A folded robot arm must not swing open in transport. Its shoulder, elbow and wrist pivot are coupled, so tying the lower link to the upper link stops all three. Datum: shoulder axis and the lower link's underside; angles in plan from x.
- Lower seat: M5 screw at (35.7, −48.3, 21), facing −72°, over a 2 mm nylon washer that saves the paint
- Upper seat: M4 screw at (30.4, −24.7, 57), facing −86°
- The lower link's lid is at z 33, with screw heads up to z 34.7
- For work the lower screw comes out, the piece swings up about the upper one, and it stays on the robot
- Anyone must see at a glance whether it is still locked
- 200 a year

The seats lie 36 mm apart in height and about 24 mm apart in depth, so the strap is a Z with two right-angle bends. I cut it by laser from 2 mm DC01 steel, 24 mm wide, and bend it to an inner radius of one thickness.

The two seats face 14° apart in plan. I put that angle into the flat step: its two bend lines are not parallel, and each leg then lies flat on its own seat without twisting. The step runs at z 38, more than 3 mm above the lid's screw heads.

Holes of 5.5 and 4.5 mm take the M5 and M4 screws. The upper end has 7 mm corner radii, since it turns about its screw. Red paint makes a strap that is still locked hard to miss.

The part in build123d (millimetres):

```python
"""Shipping strap."""

import math
from functools import cache
from build123d import *

def polar(r, angle):
    return r * math.cos(math.radians(angle)), r * math.sin(math.radians(angle))


CLEARANCE = {2: 2.4, 3: 3.4, 4: 4.5, 5: 5.5, 6: 6.6, 8: 9}
LINK_L, SHOULDER_POSE = 120, 7
LINK_Z = 462
LINK_T = 33
LINK_GAP = 4
BIG_END_R = 55
SMALL_END_R = 32
LINK_RISE = LINK_T + LINK_GAP
TAPER = math.degrees(math.asin((BIG_END_R - SMALL_END_R) / LINK_L))
HATCH_T = 1
HATCH_PITCH = 40
UPPER_HATCH = (46.5, 20)
STRAP_W, STRAP_T, STRAP_SCREW, STRAP_STEP, STRAP_TOP, STRAP_PAD = 24, 2, (19, 21), 38, 69, 2


def facing(point, normal, x=None):
    return Plane(point, x_dir=x, z_dir=normal).location


def link_side(along, z):
    """On a link's near side, from where it leaves the big end."""
    point = Vector(*polar(BIG_END_R, TAPER - 90), z) + Vector(*polar(along, TAPER))
    return facing(point, (*polar(1, TAPER - 90), 0), (*polar(1, TAPER), 0))


def hatch_screws(hatch):
    return [link_side(hatch[0] + way * HATCH_PITCH / 2, hatch[1]) for way in (1, -1)]


WRIST_SHIFT = 2 * LINK_L * math.sin(math.radians(SHOULDER_POSE))
UPPER = Pos(0, WRIST_SHIFT, LINK_Z + LINK_RISE) * Rot(0, 0, -SHOULDER_POSE)


def panel(x0, x1, y0, y1, radius=0, mode=Mode.ADD):
    """A rectangle between its edges, in the open sketch."""
    with Locations(((x0 + x1) / 2, (y0 + y1) / 2)):
        RectangleRounded(x1 - x0, y1 - y0, radius, mode=mode) if radius else Rectangle(x1 - x0, y1 - y0, mode=mode)


def hole(places, *steps):
    """Cuts a hole through (diameter, depth) steps at each place."""
    outline = [(0, 0, 0.3), (steps[0][0] / 2, 0, 0.3), *[(d / 2, 0, -depth) for d, depth in steps]]
    if steps[-1][0]:
        outline.append((0, 0, -steps[-1][1]))
    with Locations(*places):
        add(Solid.revolve(Face(Wire.make_polygon(outline)), 360, Axis.Z), mode=Mode.SUBTRACT)


def drilled(places, d, depth):
    hole(places, (d, 0), (d, depth))


def clearance(places, m, depth):
    drilled(places, CLEARANCE[m], depth)


def fold(middle, outward, up, width, t):
    """Adds a right-angle bend of one thickness' radius at a sheet's edge, and gives the plane of the leg's outer face."""
    outward, up = Vector(outward), Vector(up)
    along, axis = outward.cross(up), Vector(middle) + up * 2 * t
    with BuildSketch(Plane(axis, x_dir=outward, z_dir=along)) as bend:
        Circle(2 * t)
        Circle(t, mode=Mode.SUBTRACT)
        Rectangle(2 * t, 2 * t, align=(Align.MIN, Align.MAX), mode=Mode.INTERSECT)
    extrude(bend.sketch, width / 2, both=True)
    return Plane(axis + outward * 2 * t, x_dir=along, z_dir=-outward)


STRAP_FEET = [Rot(0, 0, SHOULDER_POSE) * link_side(*STRAP_SCREW) * Pos(0, 0, STRAP_PAD), Pos(0, 0, -LINK_Z) * UPPER * hatch_screws(UPPER_HATCH)[1] * Pos(0, 0, HATCH_T)]


@cache
def make_shipping_strap():
    """Locks one link to the other in transport; for work it is swung up about its upper screw."""
    lower, upper = (Plane(place) for place in STRAP_FEET)
    start = Vector(lower.origin.X, lower.origin.Y, STRAP_STEP) - lower.z_dir * STRAP_T
    end = Vector(upper.origin.X, upper.origin.Y, STRAP_STEP) + upper.z_dir * 2 * STRAP_T
    step = [start - lower.x_dir * STRAP_W / 2, start + lower.x_dir * STRAP_W / 2, end + upper.x_dir * STRAP_W / 2, end - upper.x_dir * STRAP_W / 2]
    with BuildPart() as strap:
        with BuildSketch(Plane.XY.offset(STRAP_STEP)):
            Polygon(*[(p.X, p.Y) for p in step], align=None)
        extrude(amount=STRAP_T)
        with BuildSketch(fold(start + (0, 0, STRAP_T), lower.z_dir, (0, 0, -1), STRAP_W, STRAP_T)):
            panel(-STRAP_W / 2, STRAP_W / 2, 0, STRAP_STEP - STRAP_T - 1)
        extrude(amount=STRAP_T)
        with BuildSketch(fold(end, -upper.z_dir, (0, 0, 1), STRAP_W, STRAP_T)) as tab:
            panel(-STRAP_W / 2, STRAP_W / 2, 0, STRAP_TOP - STRAP_STEP - 2 * STRAP_T)
            fillet(tab.vertices().group_by(Axis.Y)[-1], 7)
        extrude(amount=STRAP_T)
        clearance([STRAP_FEET[0] * Pos(0, 0, STRAP_T)], 5, STRAP_T)
        clearance([STRAP_FEET[1] * Pos(0, 0, STRAP_T)], 4, STRAP_T)
    return strap.part


result = make_shipping_strap()
```
